- One half of the case round a USB charging circuit, held in the hand each time the plug goes in or out.
- Datum: seam plane, case centre, plug toward -y, z from this half toward the other.
- Other half: ABS, outline 16 x 31 mm, wall 1 mm, flat rim; four holes 1.3 across, 2.4 deep, at (±6, -4) and (±6, 9.5).
- Circuit board: 1 mm thick, near face on the seam, 13.6 wide, y -10.2 to 11.3, cut away round the holes.
- USB shell: 12 x 4.5 mm, centred on the seam, from y -10.2 out through the end wall at -y.
- Cord relief: neck 3.6 x 3.0 mm, centred in the end wall at +y; it takes the pulls on the cord.
- Users must never be able to open the case.
- 300,000 a year.

A case that stays shut for good needs no screws or clips, so I weld it ultrasonically, and ABS welds well. Along both long rims runs a ridge 0.4 mm wide and 0.3 mm high. It melts first and starts the joint.

The halves mustn't wander under the horn. Four pegs, 1.2 mm across and 2 mm tall, enter the 1.3 mm holes; they only locate, and the weld does the holding.

This half is 3.8 mm deep with 1 mm walls and rounded outer edges. Small ledges stop 0.1 mm short of the board, so they keep it down without taking the welding pressure. A rib across the case at y -11 bears on the USB shell, which steadies the plug when it is levered in a port. The notch in the far wall closes round the cord relief's neck, so a tug goes into the case and not into the solder. Solid bosses 3.3 mm square under the pegs would be over three times as thick as the 1 mm walls, so they'd cool slowly and leave sinks outside. Each peg stands instead on a 1.2 mm post, stiffened by a cross of ribs 0.6 mm thick and 3.3 mm long. It all comes off a straight draw, with no undercuts. Straight sides would drag on the steel, so the pegs, the posts and their ribs, the ledges, the USB rib and the sides of both end notches have 0.5 degrees of draft: the notches widen toward the seam, all the rest toward the floor.

CAD program (build123d, mm):

```python
"""Charger top."""

import math
from build123d import *

PLAY = 0.1  # on each side of a moulded fit
CASE = (16, 31, 7.6)
CASE_WALL = 1
FLOOR = CASE_WALL - CASE[2] / 2  # inside the case
DRAFT = 0.5  # degrees, on all but the case's walls
USB_W = 12
USB_H = 4.5
CASE_PEGS, CASE_PEG_D = [(x, y) for x in (-6, 6) for y in (-4, 9.5)], 1.3
RIB_L, RIB_T = 3.3, 0.6  # two ribs cross under each peg
USB_RIB_Y = -11
DIRECTOR_W, DIRECTOR_H = 0.4, 0.3  # ridge on the top half's rim that starts the ultrasonic weld
RELIEF_W = 3.6


def turned(outline):
    """A solid of revolution about z from (r, z) corners."""
    with BuildPart() as solid:
        with BuildSketch(Plane.XZ) as section:
            Polygon(*outline, align=None)
        revolve(section.sketch, Axis.Z)
    return solid.part


def case_notches():
    """Ways for the USB shell and the cord relief's neck; they widen toward the seam."""
    with BuildPart() as notches:
        for y, wide, high in ((-CASE[1] / 2, USB_W + 0.06, USB_H), (CASE[1] / 2, RELIEF_W, RELIEF_W - 0.6)):
            with BuildSketch(Plane.XY.offset(-high / 2)):
                with Locations((0, y)):
                    Rectangle(wide, 2 * CASE_WALL + 1)
            extrude(amount=high, taper=-DRAFT)
    return notches.part


def case_half(board):
    """Either half of the case without its bosses, open side up, with its ledges at z = board; z = 0 is the seam."""
    deep = CASE[2] / 2
    with BuildPart() as half:
        with BuildSketch():
            RectangleRounded(CASE[0], CASE[1], 1.4)
        extrude(amount=-deep, taper=2)
        fillet(half.edges().group_by(Axis.Z)[0], 0.7)
        with BuildSketch():
            RectangleRounded(CASE[0] - 2 * CASE_WALL, CASE[1] - 2 * CASE_WALL, 0.6)
        extrude(amount=CASE_WALL - deep, taper=2, mode=Mode.SUBTRACT)
        with BuildSketch(Plane.XY.offset(FLOOR)):  # ledges that hold the board
            with Locations(*[(x - math.copysign(2.1, x), y) for x, y in CASE_PEGS]):
                Rectangle(1.2, 1)
        extrude(amount=board - FLOOR, taper=DRAFT)
        with BuildSketch(Plane.XY.offset(FLOOR)):  # rib that clamps the plug's shell
            with Locations((0, USB_RIB_Y)):
                Rectangle(CASE[0] - CASE_WALL, CASE_WALL)
        extrude(amount=-USB_H / 2 - FLOOR, taper=DRAFT)
        add(case_notches(), mode=Mode.SUBTRACT)
    return half.part


r = CASE_PEG_D / 2 - 0.05  # at the seam; the pegs only locate the halves under the horn
slope = math.tan(math.radians(DRAFT))
with BuildPart() as top:
    add(case_half(-PLAY))
    for size in ((RIB_L, RIB_T), (RIB_T, RIB_L)):  # thin ribs, which leave no sinks outside
        with BuildSketch(Plane.XY.offset(FLOOR)):
            with Locations(*CASE_PEGS):
                Rectangle(*size)
        extrude(amount=-FLOOR, taper=DRAFT)
    with Locations(*CASE_PEGS):  # each peg and its post are one taper from the floor up
        add(turned([(0, FLOOR), (r - FLOOR * slope, FLOOR), (r - 1.7 * slope, 1.7), (r - 0.2, 2), (0, 2)]))
    with BuildSketch(Plane.XZ):  # energy directors; they melt into the bottom half's rim
        with GridLocations(CASE[0] - CASE_WALL, 1, 2, 1):
            Polygon((-DIRECTOR_W / 2, 0), (DIRECTOR_W / 2, 0), (0, DIRECTOR_H), align=None)
    extrude(amount=CASE[1] / 2 - CASE_WALL, both=True)

result = top.part
```
